In a robot vacuum the brush hood moves while the dust bin above it stays still. A flexible duct must join them.

Datum: z = 0 at the top of the hood's mouth, at rest.
- Mouth: outside 17.4 × 48 mm, corner radius 3, with 3 mm of upright wall to fix to, of which the top 0.6 mm tapers inward.
- Fixed shelf from z = 12.5 to 14.5, with an opening of 19.5 × 50.1 mm, corner radius 4, centred over the mouth. The duct must hold itself there.
- The removable bin's flat underside, with its inlet, comes down to z = 16 and must seal without a fastener.
- The mouth rises about 9 mm, moves 4 mm forward and tilts 8°. It may also sink 1.3 mm. The lift has little force to spare.
- Dusty air; up to 24.8 kPa of suction if the mouth blocks.
- 300,000 a year.

The duct has to shorten from 12.5 mm to about 3.5 mm between mouth and shelf, and tilt as it does so. A straight sleeve would buckle into the air path, so the wall bulges outward in one wide fold, whose inside stands 4.5 mm and whose outside 5.5 mm beyond the mouth at z = 6.

EPDM resists ageing and bends easily at a wall of 1 mm, measured level, which is 0.8 mm across the slopes of the fold. It is pressed between two jaws and stretched off its core, which the fold would otherwise lock in place.

The foot is a 3 mm sleeve glued round the mouth. At the shelf the wall fits the opening, and a bead above it, with a sloping top, snaps through and catches on the upper face. A lip continues to z = 16.6. The bin overlaps it by 0.6 mm and bends it outward, to make the seal. The lip stands only 1.25 mm above the bead, so at the wall's full 1 mm it would be squeezed instead, which takes tens of newtons and would hold the bin up. Above the bead it is therefore thinned from its inside to 0.4 mm. In EPDM with a modulus of 3 N/mm² it then bends over at about 0.03 N per mm, or 4 N all round, against which the bin's weight and the robot's closed lid keep the bin down.

Under full suction the long flat sides will draw inward. That, and the life of the fold, have to be tested. At the shelf the bead alone would not hold them: half the load on the wall below, 0.0248 N/mm² × 6 mm = 0.15 N per mm, pulls each long side inward with about 7 N, and the bead overlaps the shelf by only 0.5 mm. So a stainless steel frame, 17.5 × 48.1 mm outside, 1 mm thick and 2 mm high, is glued inside the duct at the shelf once the bead has snapped through. Under that load its long sides bend by only about 0.1 mm. The frame is a piece of its own and is asked of the designer of the brush assembly; the duct's inside is upright at the shelf and has the frame's outside size. To take the duct out of the shelf, the frame has to be prised out first.

The part in CadQuery (millimetres):

```python
"""Bellows. A sleeve glued on the brush's mouth, one wide fold, a bead that snaps through the fixed shelf, and a thin lip for the bin to bend. A steel frame, a piece of its own, is glued inside at the shelf. The mouth's top, the brief's z = 0, lies at z = 47.5 here."""

import cadquery as cq

WALL = 3.0  # chassis, deck, lids and outer shells
THIN = 2.0  # inner parts
HEIGHT = 98
LID_Z = HEIGHT - WALL
DECK_Z = LID_Z - WALL
MOUTH, MOUTH_TOP = (0.3, 13.7, -22, 22), 47.5
BELLOWS_WALL, BELLOWS_FOOT = 1, 44.5
BELLOWS_LIP = 0.4  # thin enough for the bin to bend it over
BAY_Z = (21, 60, DECK_Z)
BIN_Z = (26, 63.5, 88)

shelf, bead = BAY_Z[1], BAY_Z[1] + THIN
rings = [(BELLOWS_FOOT, 0.06), (MOUTH_TOP, 0.06), (53.5, 4.5), (shelf - 0.3, 0.05), (bead + 0.9, 0.05), (BIN_Z[1] + 0.1, 0.4), (BIN_Z[1] + 0.6, 0.4)]


def outline(out):
    x0, x1, y0, y1 = MOUTH
    by = THIN + out
    return (
        cq.Sketch()
        .push([((x0 + x1) / 2, (y0 + y1) / 2)])
        .rect(x1 - x0 + 2 * by, y1 - y0 + 2 * by)
        .reset()
        .vertices()
        .fillet(3 + out)
        .reset()
    )


def tube(wall, first=0):
    sections = [outline(out + wall).moved(cq.Location(cq.Vector(0, 0, z))) for z, out in rings[first:]]
    return cq.Workplane("XY").placeSketch(*sections).loft(ruled=True)


bead_outline = outline(BELLOWS_WALL + 0.55)
bead_base = cq.Workplane("XY", origin=(0, 0, bead)).placeSketch(bead_outline).extrude(0.4)
bead_top = cq.Workplane("XY", origin=(0, 0, bead + 0.4)).placeSketch(bead_outline).extrude(0.45, taper=50)

bellows = (
    tube(BELLOWS_WALL)
    .union(bead_base)
    .union(bead_top)
    .cut(tube(0))
    .cut(tube(BELLOWS_WALL - BELLOWS_LIP, -3))  # thins the lip from its inside, above the bead
)

result = bellows
```
